A flugelhorn's third slide moves while the player plays. On its rear leg the moving part runs outside a fixed tube; this is that moving part. Heights are from the centre of the slide's bottom bend, with the slide home.

- The fixed tube is 11.45 mm outside. Its lower tip is at 3.5 mm, and it comes out of a fixed ferrule whose lower edge is at 53 mm.
- The bottom bend's straight end, 11.45 mm outside, reaches up to 2.75 mm and is joined to this part.
- The slide moves 16 mm down in play, must stay well guided there, and pulls right off for cleaning.
- The stop is on the other leg; this part must not touch the ferrule.
- Greased, airtight at 0.2 bar, wet inside.
- If the slide sticks, a hard squeeze puts about 50 N along this leg.
- 400 a year.

Guidance and sealing both come from overlap, so the sleeve takes nearly all the height there is. At 52.5 mm long it ends 0.5 mm below the ferrule, and the other leg's stop always meets first. It covers 49 mm of the fixed tube at home and still 33 mm at full travel.

It is cut from drawn nickel silver tube, 12.5 mm outside and 11.5 mm inside. The 0.05 mm of clearance on diameter holds grease on the sliding length and solder on the bend's end. Clear of the countersink, the solder there covers about 88 mm², so 50 N gives 0.6 MPa.

Soldering can pull the bore out of true, so it is lapped afterwards. Both mouths have a 0.3 mm countersink. The upper one guides the sleeve back onto the fixed tube after cleaning, and the lower one leads in the bend.

CAD program (CadQuery, mm):

```python
"""Third rear sleeve."""

import cadquery as cq

WALL = 0.5
SLEEVE_D = 12.5
SLEEVE_BORE = SLEEVE_D - 2 * WALL
END_GAP = 0.5
EDGE = 0.3
THIRD_Z = 26.5
THIRD_REAR_END = 79.5

length = THIRD_REAR_END - END_GAP - THIRD_Z

result = (
    cq.Workplane("XY")
    .circle(SLEEVE_D / 2)
    .circle(SLEEVE_BORE / 2)
    .extrude(length)
    # lead-in at both mouths of the bore
    .faces("|Z")
    .edges(cq.selectors.RadiusNthSelector(0))
    .chamfer(EDGE)
)
```
